This housing holds a floor robot's left wheel drive and is also the wheel's suspension arm.

Datum: motor axis; motor face z 0, z outboard, x rearward, y up.

- Motor: 24.4 mm can inboard of z 0, its front edge chamfered 0.7 mm, 6 mm boss, two M2.5 threads at y ±8.5.
- Pivot: the motor axis, in a 28.7 mm saddle at z -7.1 to -3.5. Swing: 25 degrees down.
- Gears: 2 mm pins at x 8, 20 and 34.4; teeth between z 3 and 12.5, greased.
- Wheel axle: x 50, in a bronze bush 4 x 8 x 4 that ends at z 2.7. Its gear has 12.4 mm tip radius.
- A screwed cover closes the case at z 13.5. Its 8 mm trunnion on the motor axis is the pivot's outboard bearing, and it holds the axle's second bush.
- Spring: pulls rearward with 9 N at x 0, y 26, z 1.5.
- Stops: up at x 50, y 16; down at x 13.2, y 20.
- At full drop, press a switch lever at x 10.9, y 27.4, z 5 to 9.

Wheel load 23 N, peak torque 0.35 N m. 50,000 a year.

Since the arm turns about the motor's axis, the motor's seat can be the bearing too. A sleeve 28.4 mm across and 11 mm long surrounds the can and turns in the saddle.

I mould it in acetal. It slides dry, and it bears grease, bush oil and the lasting stress of pressed parts, which can crack ABS.

- **Tub:** two 16 mm radii, 56 mm apart, with a 2 mm floor. The far end runs past the axle gear to make room for a cover screw.
- **Seats:** pins press into 1.97 mm holes, 2 mm deep. The bush sits 0.06 mm tight, in a boss closed behind it, so grease stays in.
- **Motor screws:** their heads are sunk 0.5 mm into the floor.
- **Horn:** 7 x 3 mm, with the spring's eye at y 26. The spring bends its root with 9 x 10 = 90 N mm, or 3.7 MPa. It also meets the lower stop.
- **Paddle:** it stands on the horn from z 3 to 9 and up to y 30.5. At 25 degrees the lever is met 29.4 mm up the horn.

CAD program (CadQuery, mm):

```python
"""Left gear case."""

import math
import cadquery as cq

WALL, DRAFT, LEAST_DRAFT = 2, 1, 0.6
INSIDE_R, ROOT_R = WALL / 2, WALL / 4  # fillets between two walls, and at the roots of ribs and bosses
SMALL_BOSS_D = 4.6
SMALL_PILOT_D = 1.75
PIN_SEAT_D = 1.97
BUSH_TIGHT, LEAD_IN = 0.06, 0.3  # interference of a sintered bush in acetal, and the chamfer of its seat
FINE = 0.5
COARSE = 0.6
PINION_TEETH, SMALL_TEETH, FIRST_TEETH, CLUSTER_TEETH, OUTPUT_TEETH = 10, 12, 22, 36, 40
GEAR_Z = 3
END_PLAY = 0.2
PIN_Z = 0.8
CASE_RIM_Z = 13.5
CASE_WALL = 1.8
STEPS = [FINE * (SMALL_TEETH + CLUSTER_TEETH) / 2, COARSE * (SMALL_TEETH + CLUSTER_TEETH) / 2, COARSE * (SMALL_TEETH + OUTPUT_TEETH) / 2]
WHEEL_AXES = [FINE * (PINION_TEETH + FIRST_TEETH) / 2 + sum(STEPS[:k]) for k in range(4)]
MOTOR_D = 24.4
MOTOR_BOSS_D = 6
MOTOR_SCREW_Y = 8.5
MOTOR_SCREW_SINK = 0.5
PIVOT_Y = WHEEL_AXES[-1]
CASE_R = 16
CASE_L = 56
SLEEVE_R = 14.2
SLEEVE_L = 11
CASE_SCREWS = [(9, 10.5), (9, -10.5), (66, 0)]
HORN_W = 7
HORN_T = 3
HORN_EYE = 26
HORN_TOP, PADDLE_T, PADDLE_L, PADDLE_FOOT = 31.5, 1.8, 6, 23
THRUST_Z = GEAR_Z - END_PLAY
INNER_BUSH = (4, 8, 4)


def tan(degrees):
    return math.tan(math.radians(degrees))


def turned(profile):
    """A profile of (radius, z) points, turned about z."""
    return cq.Workplane("XZ").polyline(profile).close().revolve(360, (0, 0, 0), (0, 1, 0))


def boss(z0, z1, d, pilot):
    """A screw boss, d across at its free end z1, cored to 0.6 short of its root z0."""
    root = d / 2 + abs(z1 - z0) * tan(LEAST_DRAFT)
    lead = math.copysign(0.3, z0 - z1)
    mouth, floor = pilot / 2 + 0.04, z0 - 2 * lead
    return turned([(0, z0), (root, z0), (d / 2, z1), (mouth + 0.3, z1), (mouth, z1 + lead), (mouth - abs(z1 - floor) * tan(LEAST_DRAFT), floor), (0, floor)])


def seat_hole(d, mouth, floor, lead=LEAD_IN):
    """The straight seat of a bush or pin, with a lead-in at its mouth."""
    return turned([(0, floor), (d / 2, floor), (d / 2, mouth - lead), (d / 2 + lead, mouth), (0, mouth)])


def oblong(r, z0, z1):
    """Two circles CASE_L apart with their tangents, narrowing from z0 toward z1."""
    end_r = r - abs(z1 - z0) * tan(DRAFT)
    return (
        cq.Workplane(origin=(CASE_L / 2, 0, z0))
        .slot2D(CASE_L + 2 * r, 2 * r)
        .workplane(offset=z1 - z0)
        .slot2D(CASE_L + 2 * end_r, 2 * end_r)
        .loft(ruled=True)
    )


def case_tub(axes):
    """The tub, with the motor's seat and the seats of the gear pins."""
    room = oblong(CASE_R - CASE_WALL, CASE_RIM_Z, WALL).faces("<Z").edges().fillet(INSIDE_R)
    tub = oblong(CASE_R, 0, CASE_RIM_Z).cut(room)
    floor = cq.Workplane(origin=(0, 0, WALL))
    for x in axes:
        post = cq.Workplane(origin=(x, 0, WALL)).circle(4.4 / 2).extrude(THRUST_Z - WALL)
        tub = tub.union(post).cut(seat_hole(PIN_SEAT_D, THRUST_Z, PIN_Z, 0.15).translate((x, 0, 0)))
    return (
        tub.copyWorkplane(floor)
        .pushPoints([(0, 0)])
        .hole(MOTOR_BOSS_D + 0.1, WALL)
        .copyWorkplane(floor)
        .pushPoints([(0, MOTOR_SCREW_Y), (0, -MOTOR_SCREW_Y)])
        .cboreHole(2.7, 5.4, MOTOR_SCREW_SINK, WALL)
    )


def make_left_gear_case():
    """The suspension arm: its sleeve round the motor is the pivot. The spring pulls its horn, whose paddle works the lift switch."""
    seat = THRUST_Z - 0.1
    case = case_tub(WHEEL_AXES[:-1])

    # the pivot's post, with the seat of its bush
    post = cq.Workplane(origin=(PIVOT_Y, 0, -2.6)).circle((INNER_BUSH[1] + 3.6) / 2).extrude(seat + 2.6)
    case = case.union(post).edges(cq.selectors.NearestToPointSelector((PIVOT_Y, 0, 0))).fillet(INSIDE_R)
    case = case.cut(seat_hole(INNER_BUSH[1] - BUSH_TIGHT, seat, seat - INNER_BUSH[2]).translate((PIVOT_Y, 0, 0)))

    bore, neck = (MOTOR_D / 2 + 0.1, 0), (SLEEVE_R, -2.9)
    sleeve = [(MOTOR_D / 2 - 2, 0), (MOTOR_D / 2 - 2, 1), (CASE_R - 0.3, 1), (CASE_R - 0.3, -2.9), neck, (SLEEVE_R - 0.1, -SLEEVE_L), (MOTOR_D / 2 + 0.25, -SLEEVE_L), bore]
    case = case.union(
        turned(sleeve)
        .edges("%CIRCLE")
        .filter(lambda e: abs(e.radius() - bore[0]) < 0.001)
        .fillet(0.8)  # the motor's chamfer clears the fillet of its seat
        .edges("%CIRCLE")
        .filter(lambda e: abs(e.radius() - neck[0]) < 0.001)
        .fillet(ROOT_R)
    )

    horn = (
        cq.Workplane(origin=(0, (CASE_R - 1 + HORN_TOP) / 2, 0))
        .rect(HORN_W, HORN_TOP - CASE_R + 1)
        .extrude(HORN_T)
        .edges("|Z")
        .fillet(1)
        .cut(cq.Workplane(origin=(0, HORN_EYE, 0)).circle(1.1).extrude(HORN_T))
    )
    paddle = (
        cq.Workplane(origin=((PADDLE_T - HORN_W) / 2, (PADDLE_FOOT + HORN_TOP - 1) / 2, HORN_T))
        .rect(PADDLE_T, HORN_TOP - 1 - PADDLE_FOOT)
        .extrude(PADDLE_L, taper=LEAST_DRAFT)
    )
    case = case.union(horn).union(paddle)

    for x, y in CASE_SCREWS:
        case = case.union(boss(WALL - 0.6, CASE_RIM_Z, SMALL_BOSS_D, SMALL_PILOT_D).translate((x, y, 0)))
    return case


result = make_left_gear_case()
```
